The thigh plate of an exoskeleton has lightening windows, with cables and electronics behind them. Beside the cuff, the wearer's clothing could reach in. A guard is wanted between plate and cuff. Distances are below the hip axis and either side of the plate's middle.

- Thigh plate: 132 mm wide. Its upper windows lie 22 to 42 mm either side, from 131 to 245 mm down, and must be closed fully.
- Cuff: its M5 screws pass through the guard into the plate, at 124, 144, 186, 206, 267 and 287 mm on the middle line, and 10 mm either side at 247 mm.
- Two cover screws with 7 mm heads, 58 mm either side at 265 mm, must stay within reach of a key.
- A stop lug sweeps a 63 mm radius about the hip axis, 1 mm off the plate.
- The cuff's pressure passes through the guard.

Quantity: two a year, the same for left and right.

Squeezed flat between cuff and plate, the guard has no bending to resist, so 2 mm of 6061 sheet is enough. Laser cutting gives the outline, and the holes are drilled in a jig.

It runs from 78 to 305 mm below the hip axis. The upper edge stays 15 mm outside the stop lug's sweep, which matters because the lug passes only 1 mm off the plate and would hit a 2 mm sheet. At 126 mm wide, the guard lies 3 mm inside each edge of the plate and covers the windows with at least 16 mm to spare at each side. From 200 mm down it tapers toward 104 mm.

Eight 5.5 mm holes let the cuff's own screws hold it, so it needs no others. At 265 mm, round notches of 11 mm in both edges leave the cover screws free for a key. The shape is symmetrical and fits either leg.

CAD program (CadQuery, mm):

```python
"""Thigh guard. Closes the thigh plate's slots behind the cuff."""

import cadquery as cq

HIP_Z = 965
CLEAR = {3: 3.4, 4: 4.5, 5: 5.5, 6: 6.6, 8: 9}


def mirrored(points):
    """The points and their twins at -X."""
    return [*points, *[(-p[0], *p[1:]) for p in reversed(points) if p[0]]]


THIGH_HALF = 66
THIGH_COVER_SCREWS = mirrored([(57, -62), (58, -265), (66, -392), (53, -513)])
BAND_AT, SPINE_SCREWS = (32, 113, 175), mirrored([(10, 62)])
HOOP_HOLES = (-10, 10)
HOOP_SCREWS = [(0, at + z) for at in BAND_AT for z in HOOP_HOLES]
THIGH_SPINE_Z = 656
THIGH_GUARD_T = 2

THIGH_CUFF_SCREWS = [(x, THIGH_SPINE_Z - HIP_Z + y) for x, y in SPINE_SCREWS + HOOP_SCREWS]

guard = (
    cq.Workplane("XY")
    .polyline(mirrored([(52, -305), (THIGH_HALF - 3, -200), (THIGH_HALF - 3, -78)]))
    .close()
    .extrude(THIGH_GUARD_T)
)
guard = guard.edges("|Z").filter(lambda e: abs(e.Center().y + 200) < 1).fillet(200)
guard = guard.edges("|Z and <Y").fillet(20)
guard = guard.edges("|Z and >Y").fillet(4)

guard = (
    guard.faces(">Z")
    .workplane(origin=(0, 0, 0))
    .pushPoints(THIGH_CUFF_SCREWS)
    .hole(CLEAR[5])
    .pushPoints(THIGH_COVER_SCREWS)
    .hole(11)  # notches for the cover's screws
)

result = guard
```
